The left side of a glue machine needs an outer wall that hides the frame, shows the work through a window and carries the top cover's outer edge. From the front left corner on the floor (y back, z up), it covers y 1.5 to 1178.5 from z 110, against tubes at z 110 to 150, 738.5 to 778.5 and 1070 to 1110. The front panel rolls over the top at 48.5 mm inside radius and ends at y 60. Behind that, the cover lies at z 1195.5, held by M3 screws 12 mm inside the outer face at y 68, 440, 800 and 1160. A 5 mm pane hangs inside on M4 studs at y 52 and 1128, z 820 and 1030. A 48 mm switch sits at (340, 600) with M3 screws 24 mm each way, M16 glands at (200, 470) and (260, 470), and a pendant holder on M3 screws at y 130 and 210, z 665.

One 1.5 mm DC01 sheet covers the whole side, so no seam collects glue. It is laser-cut, folded once, welded to the tubes and powder-coated.

The single fold is a 20 mm flange along the top, turned inward at z 1195.5. It gives the cover a ledge and stiffens the free edge above the upper tube. It starts at y 62, 2 mm behind the front panel's roll, so the bend does not tear into the flat nose. The nose is rounded to 48.5 mm to fit inside that roll.

The window fills the space between the middle and upper tubes, 1,056 x 290 mm, and leaves steel at both ends for the pane's studs.

A 1.5 mm sheet is too thin to tap, so pressed-in nuts and studs give all the threads. The switch gets a 50 mm hole and the glands 16.5 mm. Cut edges are brushed to a 0.3 mm break, because hands meet them.

The model, in FreeCAD:

```python
"""Left skin."""

import math
import FreeCAD as App
import Part
from FreeCAD import Vector

RIGHT, BACK, UP = Vector(1, 0, 0), Vector(0, 1, 0), Vector(0, 0, 1)


def pair(half, middle=0):
    return (middle - half, middle + half)


CLINCH_D = 4.2  # hole for an M3 self-clinching nut
STUD_D = 4
GLAND_HOLE = 16.5
D = 1180
BASE_Z, TABLE_Z = 110, 780
SHEET = 1.5
TUBE = 40
EDGE_BREAK = 0.3  # the panels' cut edges are brushed to this before folding
PORTAL_Z = 1197
PORTAL_R = 50
PORTAL_NOSE = 60
LEDGE_Y = PORTAL_NOSE + 8
BEAM_Z = 1070
BEAM_TOP = BEAM_Z + TUBE
LEFT_WINDOW = (62, D - 62)
FLANGE_W = 20
FLANGE_Y = (PORTAL_NOSE + 2, D - SHEET)

# y and z on the skin
GLAND = (200, 470)
HOLDER, PENDANT_GLAND = (170, 590), (260, 470)
MAIN_SWITCH, SWITCH_D = (340, 600), 48
LEFT_PANE_STUDS = [(y, z) for y in (52, D - 52) for z in (820, 1030)]
HOLDER_SCREWS = [(y, HOLDER[1] + 75) for y in pair(40, HOLDER[0])]
SWITCH_SCREWS = [(y, z) for y in pair(24, MAIN_SWITCH[0]) for z in pair(24, MAIN_SWITCH[1])]

# x and y on the flange
BEAM_COVER_SCREWS = [(12, y) for y in (LEDGE_Y, 440, 800, 1160)]


def prism(axis, corners, reach):
    """A right-angled outline across the axis, extruded over reach. A third value rounds its corner."""
    low, high = reach
    way, across = (RIGHT, BACK) if axis == "x" else (BACK, RIGHT)
    points = [way * low + across * c[0] + UP * c[1] for c in corners]
    radii = [c[2] if len(c) > 2 else 0 for c in corners]
    bends = []
    for i, (p, r) in enumerate(zip(points, radii)):
        before = (points[i - 1] - p).normalize()
        after = (points[(i + 1) % len(points)] - p).normalize()
        middle = p + (before + after) * (r * (1 - math.sqrt(0.5)))
        bends.append((p + before * r, middle, p + after * r))
    edges = []
    for i, (start, middle, end) in enumerate(bends):
        edges.append(Part.LineSegment(bends[i - 1][2], start).toShape())
        if radii[i]:
            edges.append(Part.Arc(start, middle, end).toShape())
    return Part.Face(Part.Wire(edges)).extrude(way * (high - low))


def side_holes(d, points):
    return [Part.makeCylinder(d / 2, SHEET, Vector(0, y, z), RIGHT) for y, z in points]


def portal_side(x, under):
    """The outer skin of a portal, notched at the top for the flange that carries the cover."""
    top = PORTAL_Z - SHEET
    return prism("x", [(SHEET, under), (D - SHEET, under), (D - SHEET, top - 6), (PORTAL_NOSE, top - 6), (PORTAL_NOSE, top), (SHEET, top, PORTAL_R - SHEET)], x)


def break_edges(panel, size):
    """Breaks both sides of a panel's cut edges, all but its round holes."""
    def is_rim(edge):
        closed = len(edge.Vertexes) < 2
        across = abs(edge.Length - SHEET) < 0.001
        bend_line = abs(edge.Length - (FLANGE_Y[1] - FLANGE_Y[0])) < 0.001 and edge.CenterOfMass.x < FLANGE_W - 1
        return not (closed or across or bend_line)

    return panel.makeChamfer(size, [edge for edge in panel.Edges if is_rim(edge)])


top = PORTAL_Z - SHEET
skin = portal_side((0, SHEET), BASE_Z)
flange = prism("y", [
    (FLANGE_W, top),
    (0, top, 2 * SHEET),
    (0, BEAM_TOP),
    (SHEET, BEAM_TOP),
    (SHEET, top - SHEET, SHEET),
    (FLANGE_W, top - SHEET),
], FLANGE_Y)
skin = skin.fuse(flange).removeSplitter()

y0, y1 = LEFT_WINDOW
window = prism("x", [(y0, TABLE_Z, 3), (y1, TABLE_Z, 3), (y1, BEAM_Z, 3), (y0, BEAM_Z, 3)], (0, SHEET))
cuts = [window]
cuts += side_holes(GLAND_HOLE, [GLAND, PENDANT_GLAND])
cuts += side_holes(SWITCH_D + 2, [MAIN_SWITCH])
cuts += side_holes(STUD_D, LEFT_PANE_STUDS)
cuts += [Part.makeCylinder(CLINCH_D / 2, SHEET, Vector(x, y, top - SHEET)) for x, y in BEAM_COVER_SCREWS]
cuts += side_holes(CLINCH_D, HOLDER_SCREWS + SWITCH_SCREWS)
skin = skin.cut(cuts)

result = break_edges(skin, EDGE_BREAK)
Part.show(result)
```
